- Rear half of a toy robot's round white head; 200,000 a year. It carries the speaker and the on/off switch.
- Datum: the head's centre. The front half is a 31 mm radius shell that meets it on the upright plane through that centre.
- Front half's screw bosses: 4.6 mm thick, at 15 mm to each side and 21.5 mm up, ending 1 mm behind the plane; and at 12.5 mm to each side and 21.2 mm down, ending 2 mm behind it. The lower two pass through the eyes of the lamp's holder, which is 2 mm thick, centred on the plane, and clamped by this half.
- Speaker: 28 mm across, 5 mm deep, facing back, 6 mm up.
- Slide switch: 14.5 mm down, two screw holes 15 mm apart, 3 mm square lever 9 mm long, 3 mm travel sideways.
- Neck: turns ±30° in a 19.4 mm bore whose underside is 34.5 mm down and whose top is 30.3 mm down. A 17 × 1.5 O-ring at 33 mm down gives friction. Six 0.9 mm leads pass through.
- Pull on the head: 90 N, shared by both halves.
- Crest: lies over the top of both halves, its underside at 30.4 mm radius, with a 3 mm peg on the seam. Seen from behind it is 11.4 mm wide at its foot, 19 mm up, and 28 mm wide at 29 mm up.
- Ears: 32.4 mm to each side and 8 mm down, tipped 10° down, each with a 3 mm peg on the seam and a 4.4 mm wide strip that runs up to 18 mm above the centre.

All gaps here open either toward the seam or straight back, so the half moulds in ABS between two plain halves of a tool. Two of them let the ears' pegs through the lips. Round sides there would close in from 3.1 mm at the lip's foot to 2.7 mm at its edge, which would catch on the core. So they are cut with straight sides, 3.1 mm apart at the foot and opening by 3° a side toward the edge. The wall is 1.8 mm, and 1.1 mm under the crest.

The neck is half a tube with a 13 mm bore for the leads. At the O-ring's groove it is 17 mm outside, which leaves 47 mm² in this half, so 45 N gives about 1 MPa. Below the bore in the body a 23 mm flange, 2 mm thick, keeps the head in.

The speaker's rim sits in a 28.2 mm ring. Behind it are 19 holes of 2.4 mm, 86 mm² in all, small enough to keep fingers off the cone. The switch screws to two posts, set so that its lever stands 1.5 mm out of a 7 × 4 mm window.

Four screw tubes have sockets 1 mm deep that centre the front's bosses. Lips 0.8 mm high along the seam keep the two walls in line.

CAD program (FreeCAD, mm):

```python
"""Helmet back. The head's centre is at (0, 0, 197); +y is to the back and +z is up."""

import math
import FreeCAD as App
import Part
from FreeCAD import Vector

SHARP = "corner"  # marks a corner of an outline; the curve runs smoothly through its other points
WALL = 1.8
DRAFT = 0.7  # ribs, bosses and flats
SKIN_DRAFT = 1.5  # glossy skins at the seam
NOTCH_DRAFT = 3
SEAT_GAP = 0.1  # under and round a trim piece
PEG_D = 3
LIP_H = 0.8
OUTSIDE = 45  # a depth that clears every shell
SCREW_CLEAR = 2.5  # for 2.3 screws
SMALL_PILOT_D, SMALL_BOSS_D = 1.55, 4.2  # for 2.0 screws
BOSS_D, TUBE_D, HEAD_ROOM_D, TUBE_FLOOR, SPIGOT = 4.6, 7.2, 4.9, 1.6, 1
WEB = 2  # lugs that a screw clamps between boss and tube
PIERCED = WEB / 2 + SPIGOT
NECK_Z = 166.8
HEAD_Z = 197
SIDE_PAD = ((20, 200, 33.6, 200, 9, 9, 3, 3.5), (20, 206, 33.2, 206, 8.6, 8.6, 3, 3.5), (18, 212, 31.9, 212, 8, 8, 3, 3.5),
            (17, 216.3, 30, 216.3, 7, 7, 3, 3.2), (17, 218.3, 27, 218.3, 5.5, 5.5, 3, 3))
HEAD_R = 31
RIM_R = 32.2
CREST_SEAT_R = 30.3
CREST = ((5.8, 216.1, SHARP), (9.1, 218.6), (11.7, 221.7), (14.2, 226), (16, 231, SHARP))
CREST_RIM = 2.2
FIN_ANGLES, FIN_W, FIN_L = (35, 43), 2.4, 22
EAR_AT = (32.4, 189)
EAR_TILT = -10
EAR_STRIP = ((33.4, 197.5), (33.2, 206), (31.9, 212), (30.8, 214.7))
EAR_STRIP_W = 4.4
NECK_D = 33.6
STEM_D, STEM_BORE, STEM_FLANGE_D, STEM_FLANGE_Z = 19, 13, 23, (160.3, 162.3)
RING_GROOVE_D = 17
RING_GROOVE_W = 2
RING_Z = 164
HEAD_SCREWS = tuple((way * x, z, joint) for x, z, joint in ((15, 218.5, 1), (12.5, 175.8, PIERCED)) for way in (1, -1))
HEAD_LIPS = ((32, 45), (87, 142))  # from and to, in degrees from the crown
SPEAKER_Z, SPEAKER_Y, SOUND_HOLE_D, SOUND_PITCH = 203, 20, 2.4, 5.2
SWITCH_Z, SWITCH_Y = 182.5, 19.9
SPEAKER_D = 28
SPEAKER_RIM = 2
SWITCH_HOLES = 15
SWITCH_LEVER = (3, 9)
SWITCH_TRAVEL = 3


def sin(degrees):
    return math.sin(math.radians(degrees))


def cos(degrees):
    return math.cos(math.radians(degrees))


def tan(degrees):
    return math.tan(math.radians(degrees))


def even(rows, count=22):
    """Rows at even steps, on fair curves through the given ones."""
    steps = [math.hypot(math.dist(a[:2], b[:2]), math.dist(a[2:4], b[2:4]), b[4] - a[4]) for a, b in zip(rows, rows[1:])]
    rates = [[(v - u) / h for u, v in zip(a, b)] for a, b, h in zip(rows, rows[1:], steps)]
    inner = [[(p * g + q * h) / (g + h) for p, q in zip(a, b)] for a, b, h, g in zip(rates, rates[1:], steps, steps[1:])]
    slopes, out = [rates[0], *inner, rates[-1]], []
    for i in range(count):
        s, k = i * sum(steps) / (count - 1), 0
        while k < len(steps) - 1 and s > steps[k]:
            s, k = s - steps[k], k + 1
        t, h = s / steps[k], steps[k]
        out.append([(1 + 2 * t) * (1 - t) ** 2 * a + t * (1 - t) ** 2 * h * p + t * t * (3 - 2 * t) * b + t * t * (t - 1) * h * q
                    for a, b, p, q in zip(rows[k], rows[k + 1], slopes[k], slopes[k + 1])])
    return out


def seam_ends(rows, k, inset):
    """The two ends of row k on the seam, moved by inset into the body; the skin's flares there, and what the row loses at each side."""
    row, before, after = rows[k], rows[max(k - 1, 0)], rows[min(k + 1, len(rows) - 1)]
    a, b = Vector(row[0], 0, row[1]), Vector(row[2], 0, row[3])
    across = (b - a).normalize()
    along = Vector(-across.z, 0, across.x)
    step_a, step_b = (Vector(after[i] - before[i], 0, after[i + 1] - before[i + 1]) for i in (0, 2))
    run = (step_a + step_b).dot(along) / 2
    flares = [math.atan2(-step_a.dot(across), step_a.dot(along)), math.atan2(step_b.dot(across), step_b.dot(along)),
              math.atan2(after[4] - before[4], run), math.atan2(after[5] - before[5], run)]
    weights = [0.3 + math.tan(f) ** 2 for f in flares]
    shift = sum(w * math.sin(f) for w, f in zip(weights, flares)) / sum(weights)
    for end, moved in ((rows[0], 1), (rows[-1], -1)):  # rows near an end follow its face
        shift += (moved - shift) * max(0, 1 - (math.dist(row[:2], end[:2]) + math.dist(row[2:4], end[2:4])) / 16) ** 2
    less = [inset * (1 - shift * math.sin(f)) / math.cos(f) for f in flares]
    return a + across * less[0] + along * (shift * inset), b - across * less[1] + along * (shift * inset), flares, less


def spline(points, start, end):
    """A smooth curve through points at even parameters, with the slopes start and end."""
    last = len(points) - 1
    poles, ratios = [points[0] + start * (1 / 3)], [0]
    for k in range(1, last):
        before, after = 1 / 4 if k == 1 else 1 / 6, 1 / 4 if k == last - 1 else 1 / 6
        pivot = 1 - before - after - before * ratios[-1]
        poles.append((points[k] - poles[-1] * before) * (1 / pivot))
        ratios.append(after / pivot)
    poles.append(points[-1] - end * (1 / 3))
    for k in range(last - 1, 0, -1):
        poles[k] = poles[k] - poles[k + 1] * ratios[k]
    curve = Part.BSplineCurve()
    curve.buildFromPolesMultsKnots([points[0], *poles, points[-1]], [4, *[1] * (last - 1), 4], [float(k) for k in range(last + 1)], False, 3)
    return curve.toShape()


def cross_section(rows, k, inset):
    """The outline of row k, moved by inset into the body."""
    row, (a, b, flares, less) = rows[k], seam_ends(rows, k, inset)
    across = (b - a).normalize()
    along = Vector(-across.z, 0, across.x)
    middle, half = (a + b) * 0.5, (b - a).Length / 2
    depth = row[5] - less[3]
    lean = tan(SKIN_DRAFT) * depth / max(min(math.cos(f) for f in flares[:2]), 0.4)
    crown = Vector(0, depth, 0) + along * (tan(DRAFT) * depth * {0: 1, len(rows) - 1: -1}.get(k, 0))
    points = []
    for angle in range(0, 181, 15):
        c, s, full = -cos(angle), abs(sin(angle)), row[6] if angle < 90 else row[7]
        r = (abs(c) ** full + s ** full) ** (-1 / full)
        points.append(middle + across * ((half - lean * r * s) * r * c) + crown * (r * s))
    start, end = ((across * lean + crown * way) * math.radians(15) for way in (1, -1))
    return Part.Wire([spline(points, start, end), Part.LineSegment(a, b).toShape()])


def skin(rows, inset=0):
    """A smooth solid through rows, lying inset under the surface, with a flat face on the seam."""
    laid = even(rows)
    loft = Part.makeLoft([cross_section(laid, k, inset) for k in range(len(laid))], True, False, False, 8)
    faces = [f for f in loft.Faces if f.CenterOfMass.y > 0.01]
    flat = [f for f in loft.Faces if f.CenterOfMass.y <= 0.01][0]
    seam = Part.makeFace(flat.OuterWire, "Part::FaceMakerBullseye").Faces[0]
    if seam.normalAt(0, 0).y > 0:
        seam.reverse()
    return Part.Solid(Part.Shell([*faces, seam]))


def ball(radius):
    """The back half of the helmet's sphere."""
    centre, back = Vector(0, 0, HEAD_Z), Vector(0, 1, 0)
    return Part.makeSphere(radius, centre, back, 0, 90, 360).rotated(centre, back, 180)


def flipped(points):
    return tuple((-p[0], *p[1:]) for p in points)


def both_sides(half):
    """A whole outline from its half."""
    return (*half, *flipped([p for p in half[::-1] if p[0]]))


def corners(*points):
    return tuple((*p, SHARP) for p in points)


def block(u0, u1, v0, v1):
    return corners((u0, v0), (u1, v0), (u1, v1), (u0, v1))


def stripe(line, width):
    """The outline of a stripe along an open line."""
    points, sides = [Vector(p[0], p[1], 0) for p in line], ([], [])
    for k, p in enumerate(points):
        way = (points[min(k + 1, len(points) - 1)] - points[max(k - 1, 0)]).normalize() * (width / 2)
        mark = (SHARP,) * (k in (0, len(points) - 1))
        sides[0].append((p.x + way.y, p.y - way.x, *mark))
        sides[1].append((p.x - way.y, p.y + way.x, *mark))
    return (*sides[0], *sides[1][::-1])


def grown(points, depth, grow):
    """The points (x, z) of an outline at depth y, grown all round."""
    flat, count = [Vector(p[0], p[1], 0) for p in points], len(points)
    sense = math.copysign(1, sum(a.cross(b).z for a, b in zip(flat, flat[1:] + flat[:1])))
    placed = []
    for k, p in enumerate(flat):
        come, go = (p - flat[k - 1]).normalize(), (flat[(k + 1) % count] - p).normalize()
        out = Vector(come.y + go.y, -come.x - go.x, 0) * (sense * grow / (1 + come.dot(go)))
        placed.append(Vector(p.x + out.x, depth, p.y + out.y))
    return placed


def outline(points, depth, grow):
    """A closed wire through points, grown all round."""
    placed, count = grown(points, depth, grow), len(points)
    sharp = [k for k, p in enumerate(points) if len(p) > 2]
    edges = []
    for a, b in zip(sharp, [*sharp[1:], sharp[0] + count]):
        run = [placed[k % count] for k in range(a, b + 1)]
        if len(run) > 2:
            curve = Part.BSplineCurve()
            curve.interpolate(run)
        else:
            curve = Part.LineSegment(run[0], run[1])
        edges.append(curve.toShape())
    return Part.Wire(edges)


def prism(points, start, end, draft=DRAFT, grow=0):
    """An outline drawn out along y from start to end. It narrows by draft on the way, or widens if that is negative."""
    end_grow = grow - abs(end - start) * tan(draft)
    if any(len(p) < 3 for p in points):
        return Part.makeLoft([outline(points, start, grow), outline(points, end, end_grow)], True, True)
    first, last = grown(points, start, grow), grown(points, end, end_grow)
    first, last = [*first, first[0]], [*last, last[0]]
    sides = [[a, b, d, c, a] for a, b, c, d in zip(first, first[1:], last, last[1:])]
    return Part.Solid(Part.Shell([Part.Face(Part.makePolygon(p)) for p in (first, *sides, last)]))


def post(d, at, start, end, draft=DRAFT):
    """A round post or pin of diameter d at start, drafted like a prism."""
    base, way, length = Vector(at[0], start, at[1]), Vector(0, math.copysign(1, end - start), 0), abs(end - start)
    if not draft:
        return Part.makeCylinder(d / 2, length, base, way)
    return Part.makeCone(d / 2, d / 2 - length * tan(draft), length, base, way)


# a frame on the seam for each ear, whose z points outward and rises by the tilt from the level
EARS = [App.Placement(Vector(way * EAR_AT[0], 0, EAR_AT[1]), App.Rotation(Vector(0, 1, 0), way * (90 - EAR_TILT))) for way in (1, -1)]


def barrel(d, start, end, frame=App.Placement()):
    """Half a cylinder on the seam along the frame's z, with draft on its ends."""
    whole = Part.makeCylinder(d / 2, end - start + 2, Vector(0, 0, start - 1)).rotated(Vector(), Vector(0, 0, 1), -90)
    return whole.common(prism(block(-d, d, start, end), 0, d)).Solids[0].transformed(frame.toMatrix())


def mirrored(solids):
    """These, and their like on the other side."""
    return [*solids, *(s.mirror(Vector(), Vector(1, 0, 0)) for s in solids)]


def arc(span, radius):
    """Points (x, z) round the head."""
    angles = [span[0] + (span[1] - span[0]) * k / 8 for k in range(9)]
    return [(radius * sin(a), HEAD_Z + radius * cos(a)) for a in angles]


def lip(span):
    """A stretch of stepped seam: the lip that stands on a back half."""
    outer, inner = arc(span, HEAD_R - WALL / 2 - 0.05), arc(span, HEAD_R - WALL + 0.05)
    points = [(*p, SHARP) if k in (0, len(edge) - 1) else p for edge in (outer, inner[::-1]) for k, p in enumerate(edge)]
    return prism(points, 0.2, -LIP_H, 2)


def screw_tubes(screws):
    """Tubes from their tips out."""
    return [post(TUBE_D, (x, z), joint - SPIGOT, OUTSIDE, -DRAFT) for x, z, joint in screws]


def head_rooms(screws):
    """The wells in the back half, down which the screws go."""
    return [post(HEAD_ROOM_D, (x, z), joint + TUBE_FLOOR, OUTSIDE, -DRAFT) for x, z, joint in screws]


def screw_holes(screws):
    """Wells, through holes and sockets for the bosses."""
    through = [post(SCREW_CLEAR, (x, z), joint, joint + TUBE_FLOOR, 0) for x, z, joint in screws]
    sockets = [post(BOSS_D + 2 * SEAT_GAP, (x, z), joint, joint - SPIGOT, -8) for x, z, joint in screws]
    return [*head_rooms(screws), *through, *sockets]


SOUND_HOLES = [(column * SOUND_PITCH * cos(30), SPEAKER_Z + (row - (4 - abs(column)) / 2) * SOUND_PITCH)
               for column in range(-2, 3) for row in range(5 - abs(column))]
SWITCH_SCREWS = [(way * SWITCH_HOLES / 2, SWITCH_Z) for way in (1, -1)]


def helmet_body(inset=0):
    """Sphere, side pads and neck."""
    neck = barrel(NECK_D - 2 * inset, NECK_Z + inset, HEAD_Z - 15)
    return ball(HEAD_R - inset).multiFuse([*mirrored([skin(SIDE_PAD, inset)]), neck]).removeSplitter()


def helmet_notches():
    """Openings at the seam: the stem's bore, and the seats of ears and crest."""
    low, high, out = SIDE_PAD[0][1], EAR_STRIP[-1][1] + 4 * SEAT_GAP, HEAD_R + 0.3
    strip = prism(corners((out, low - 1), (40, low - 1), (40, high), (out - 5, high), (out - 2, low + 3), (out, low + 1.5)), 0, EAR_STRIP_W / 2 + SEAT_GAP, NOTCH_DRAFT)
    return [barrel(STEM_BORE, STEM_FLANGE_Z[0] - 1, NECK_Z + WALL + 1), barrel(PEG_D + SEAT_GAP, HEAD_Z + HEAD_R - 4, HEAD_Z + HEAD_R + 2),
            *[barrel(PEG_D + SEAT_GAP, -7, 1, ear) for ear in EARS], *mirrored([strip])]


def helmet_room():
    """The helmet's inside, with what stands in it."""
    room = helmet_body(WALL).cut(screw_tubes(HEAD_SCREWS))
    room = room.cut(post(SPEAKER_D + 3, (0, SPEAKER_Z), SPEAKER_Y - 2.5, OUTSIDE, -DRAFT))
    seat = post(SPEAKER_D + 2 * SEAT_GAP, (0, SPEAKER_Z), SPEAKER_Y, SPEAKER_Y - 2.5, -3)
    behind = post(SPEAKER_D - 2 * SPEAKER_RIM + 1, (0, SPEAKER_Z), SPEAKER_Y, OUTSIDE).common(ball(HEAD_R - WALL))
    room = room.multiFuse([seat, behind]).removeSplitter()
    return room.cut([post(SMALL_BOSS_D, at, SWITCH_Y, OUTSIDE, -DRAFT) for at in SWITCH_SCREWS])


# rim round the crest, and cooling fins
fins = [[(r * sin(angle), HEAD_Z + r * cos(angle)) for r in (HEAD_R - 3, RIM_R + 2)] for angle in FIN_ANGLES]
raised = prism(both_sides(CREST), 0, OUTSIDE, grow=CREST_RIM)
raised = raised.multiFuse(mirrored([prism(stripe(fin, FIN_W), 0, FIN_L / 2) for fin in fins]))
raised = raised.common(ball(RIM_R))

helmet = helmet_body().multiFuse(raised.Solids).removeSplitter()
helmet = helmet.cut(prism(both_sides(CREST), 0, OUTSIDE, -DRAFT).cut(ball(CREST_SEAT_R)))

groove = (RING_Z - RING_GROOVE_W / 2, RING_Z + RING_GROOVE_W / 2)
helmet = helmet.multiFuse([barrel(STEM_FLANGE_D, *STEM_FLANGE_Z), barrel(STEM_D, STEM_FLANGE_Z[1] - 0.5, groove[0]),
                           barrel(RING_GROOVE_D, STEM_FLANGE_Z[1], NECK_Z), barrel(STEM_D, groove[1], NECK_Z + 1)]).removeSplitter()
helmet = helmet.cut(helmet_room())
helmet = helmet.multiFuse(mirrored([lip(span) for span in HEAD_LIPS])).removeSplitter()

helmet = helmet.cut([post(SOUND_HOLE_D, at, SPEAKER_Y + 1, OUTSIDE, 0) for at in SOUND_HOLES])
wide, high = (SWITCH_LEVER[0] + SWITCH_TRAVEL + 1) / 2, (SWITCH_LEVER[0] + 1) / 2
helmet = helmet.cut(prism(block(-wide, wide, SWITCH_Z - high, SWITCH_Z + high), SWITCH_Y, OUTSIDE, 0))
helmet = helmet.cut([post(SMALL_PILOT_D, at, SWITCH_Y, SWITCH_Y + 5.1, 0) for at in SWITCH_SCREWS])
half = (PEG_D + SEAT_GAP) / 2
gap = prism(block(-half, half, -7, 1), 0, -LIP_H - 0.2, -NOTCH_DRAFT)  # its straight sides open toward the lip's edge, so that the core draws
helmet = helmet.cut([gap.transformed(ear.toMatrix()) for ear in EARS])  # the ears' pegs pass the lips
helmet = helmet.cut([*helmet_notches(), *screw_holes(HEAD_SCREWS)])

result = helmet.removeSplitter()
Part.show(result)
```
